On a rover's front axle, each gearmotor hangs in a bracket between two upright plates. The bracket also sets the distance between those plates. Datum: wheel axis, on the face toward the wheel; sizes in mm.

- Gearbox: nose 26 in diameter on the axis, four M4 screws on 36 (along the rover) by 25 (upright). Its case is 58 wide and reaches from 23 below to 68 above the axis. It goes in from below.
- Plates: 82 apart. M5 bolts through each, at 33.5 up and 33 deep, 33.5 up and 12 deep, 2 up and 12 deep. The first and last of these plate holes are 5.2.
- The wheel may lean by 1 degree at most.
- Wheel loads: 175 N upward at 40 outside the datum face, 105 N sideways at 95 below the axis, reversing as the rover turns; 10 N m of drive torque.
- 400 a year, no welding.

The side load at the ground tries to bend the gearbox's mounting face to and fro. I fold 2 mm S235 into a web with a cheek on each side and a roof 26 mm deep. The cheeks are 82 mm apart outside, so they space the plates, and leave 78 mm inside for the 58 mm gearbox. The bottom is open for fitting.

The cheeks run down to 21 mm below the axis, past the lower gearbox screws at 12.5, so the web is held on both sides there. They are deepest, about 46 mm, at the upper bolts.

The two bolts furthest apart get 5.2 mm holes. Play of 0.2 mm each way over 37.9 mm allows 0.6 degrees of lean.

After laser and brake the part is tumbled, because reversing load starts cracks at sharp cut edges. I estimate up to 235 MPa beside the screws, right at yield, so it must be load-tested.

The model, in FreeCAD:

```python
"""Motor bracket, lying on its face toward the wheel: that face is z = 0, z runs inward along the wheel axis, and y is up.
LEG_X (that face), ARCH_X and the first number of each leg bolt count from the rover's middle."""

import math
import FreeCAD as App
import Part
from FreeCAD import Vector

PLATE = 2
CLEAR = {2.5: 2.9, 3: 3.4, 4: 4.8, 5: 5.8}  # M4 and M5 are coarse, for the powder coat and the scatter of the bends
RELIEF = 2
LEG_ANGLE = 36
LEG_X = 144
FOOT_H = -9
ARCH_X, ARCH_H = 77, 63
LEG_BOLTS = ((111, 33.5), (132, 33.5), (132, 2))
FITTED_HOLE = 5.2  # masked from the coat; the two outer bolts of the three set the axle's camber
LEG_HOLES = (FITTED_HOLE, CLEAR[5], FITTED_HOLE)
BRACKET_W, BRACKET_TOP, BRACKET_FOOT, BRACKET_ROOF = 82, 73, -21, 26
CHEEK_TOE = 9  # the cheeks run down past the gearbox's lower screws, and end this deep at the web's foot
MOUNT_PITCH = (36, 25)
PILOT_D = 26


def polygon(points):
    """A flat face from its corners."""
    return Part.Face(Part.makePolygon([*points, points[0]]))


def fold(start, end, t):
    """A square bend along start-end, with the flat on its left, toward +z."""
    a, b = Vector(*start, 0), Vector(*end, 0)
    up = Vector(0, 0, t)
    edge = polygon([a, b, b + up, a + up])
    return edge.revolve(a + up * 2, a - b, 90)


def mirrored(half):
    """A whole outline from its right half."""
    return [*half, *[(-x, y) for x, y in reversed(half)]]


def inner_edge(h):
    return ARCH_X + (ARCH_H - h) * math.tan(math.radians(LEG_ANGLE))


x, top = BRACKET_W / 2 - 2 * PLATE, BRACKET_TOP - 2 * PLATE
high, nose = top - RELIEF, LEG_BOLTS[0][1]
cheek = [(BRACKET_FOOT, 2 * PLATE), (BRACKET_FOOT, CHEEK_TOE), (FOOT_H, LEG_X - inner_edge(FOOT_H)), (nose, LEG_X - inner_edge(nose)), (nose + 10, LEG_X - inner_edge(nose)),
         (top + 1.5, BRACKET_ROOF), (top + 1.5, 3 * PLATE), (high, 2 * PLATE)]

# Web
outline = mirrored([(x, BRACKET_FOOT), (x, high), (x - RELIEF, high), (x - RELIEF, top)])
web = polygon([Vector(px, py, 0) for px, py in outline]).extrude(Vector(0, 0, PLATE))
web = web.cut(Part.makeCylinder(PILOT_D / 2 + 0.25, PLATE))
for px in (-MOUNT_PITCH[0] / 2, MOUNT_PITCH[0] / 2):
    for py in (-MOUNT_PITCH[1] / 2, MOUNT_PITCH[1] / 2):
        web = web.cut(Part.makeCylinder(CLEAR[4] / 2, PLATE, Vector(px, py, 0)))

# Roof flange
roof_bend = fold((x - RELIEF, top), (-x + RELIEF, top), PLATE)
roof = Part.makeBox(2 * (x - RELIEF), PLATE, BRACKET_ROOF - 2 * PLATE,
                    Vector(-x + RELIEF, BRACKET_TOP - PLATE, 2 * PLATE))
corners = [e for e in roof.Edges
           if e.BoundBox.YLength > PLATE / 2 and e.CenterOfMass.z > BRACKET_ROOF - 0.01]
roof = roof.makeFillet(2, corners)

# Cheeks
side_bend = fold((x, BRACKET_FOOT), (x, high), PLATE)
side = polygon([Vector(x + PLATE, h, depth) for h, depth in cheek]).extrude(Vector(PLATE, 0, 0))
corners = [e for e in side.Edges
           if e.BoundBox.XLength > PLATE / 2 and e.CenterOfMass.z > 4 * PLATE]
side = side.makeFillet(3, corners)
for (v, h), d in zip(LEG_BOLTS, LEG_HOLES):
    side = side.cut(Part.makeCylinder(d / 2, PLATE, Vector(x + PLATE, h, LEG_X - v), Vector(1, 0, 0)))

parts = [roof_bend, roof, side_bend, side]
parts += [s.mirror(Vector(0, 0, 0), Vector(1, 0, 0)) for s in (side_bend, side)]

result = web.multiFuse(parts).removeSplitter()
Part.show(result)
```
